An upright carriage must halt at exactly the same place each time it is loaded. It does so by pressing its round socket against an adjustable stop under a deck. Datum: the deck's underside, and the line through two M3 screws that project 6.8 mm from it, 25.6 mm apart; x runs to the right of that line.

- Contact: the socket's surface, at x = 25.5, on the line midway between the screws and 8.5 mm below the deck.
- Adjustment: 1.5 mm either way, with a 2.5 mm hex key from the left, then locked.
- Force: 2 N at every loading, 9 N if the motor pushes at its peak. The stop should yield by less than 0.05 mm at 2 N.
- Cases fall through an opening that begins at x = 15, 9 mm to the rear of the middle.
- 800 a year.

An M3 screw gives both the adjustment and the contact; the part only has to hold it. A folded angle of 1.5 mm aluminium 5052-H32 does that with one bend.

Its foot, 35 × 10 mm, spans the two fixing screws, which go through 3.4 mm holes. From there the sheet narrows to 14 mm and turns down, with its right face at x = 19. The leg's edge lies 7 mm from the middle, so it stays 2 mm clear of the falling cases.

A 4.2 mm hole, 8.5 mm below the deck, takes a self-clinching M3 nut, because 1.5 mm of sheet is too thin for a lasting thread. It is drilled after folding.

At 9 N the bend carries about 9 × 7.75 / 5.25 = 13 MPa. At 2 N the stop yields by about 0.01 mm.

The part in CadQuery (millimetres):

```python
"""Load stop."""

import cadquery as cq

SHEET = 1.5
M3_CLEAR = 3.4
DECK_Z = 172.5
LOAD_STOP_X = 90
LOAD_STOP_Z = 164
LOAD_STOP_FOOT, LOAD_STOP_W, LOAD_STOP_DROP = (10, 35), 14, 14
CLINCH_SHANK = (4.2, 0.9)
RAIL_SCREWS_X, RAIL_SCREW_Y = (33, 71), 12.8

LONG_RAIL_SCREWS = [(RAIL_SCREWS_X[1], side * RAIL_SCREW_Y) for side in (-1, 1)]


def make_load_stop():
    """It hangs on the two M3 screws under the deck. z = 0 is the deck's underside, and the line through the screws lies at x = 71."""
    (foot_l, foot_w), half = LOAD_STOP_FOOT, LOAD_STOP_W / 2
    left, right = RAIL_SCREWS_X[1] - foot_l / 2, RAIL_SCREWS_X[1] + foot_l / 2
    crease, height = LOAD_STOP_X - 2 * SHEET, LOAD_STOP_DROP - 2 * SHEET
    side = [(crease, half), (crease - 3, half), (right, foot_w / 2), (left, foot_w / 2)]

    foot = (
        cq.Workplane("XY", origin=(0, 0, -SHEET))
        .polyline(side + [(x, -y) for x, y in reversed(side)])
        .close()
        .extrude(SHEET)
    )
    foot = foot.edges("|Z").edges("<Y or >Y").fillet(3)
    foot = foot.edges("|Z").filter(lambda e: abs(e.Center().x - (crease - 3)) < 0.01).fillet(2)
    foot = foot.cut(
        cq.Workplane("XY", origin=(0, 0, -SHEET))
        .pushPoints(LONG_RAIL_SCREWS)
        .circle(M3_CLEAR / 2)
        .extrude(SHEET)
    )

    bend = (
        cq.Workplane("YZ", origin=(crease, 0, -2 * SHEET))
        .moveTo(0, 1.5 * SHEET)
        .rect(LOAD_STOP_W, SHEET)
        .revolve(90, (0, 0, 0), (1, 0, 0))
    )

    leg_plane = cq.Workplane("YZ", origin=(LOAD_STOP_X - SHEET, 0, -2 * SHEET))
    leg = (
        leg_plane.moveTo(0, -height / 2)
        .rect(LOAD_STOP_W, height)
        .extrude(SHEET)
        .edges("|X and <Z")
        .fillet(2)
    )
    leg = leg.cut(
        leg_plane.moveTo(0, -(DECK_Z - 2 * SHEET - LOAD_STOP_Z))
        .circle(CLINCH_SHANK[0] / 2)
        .extrude(SHEET)
    )
    return foot.union(bend).union(leg)


result = make_load_stop()
```
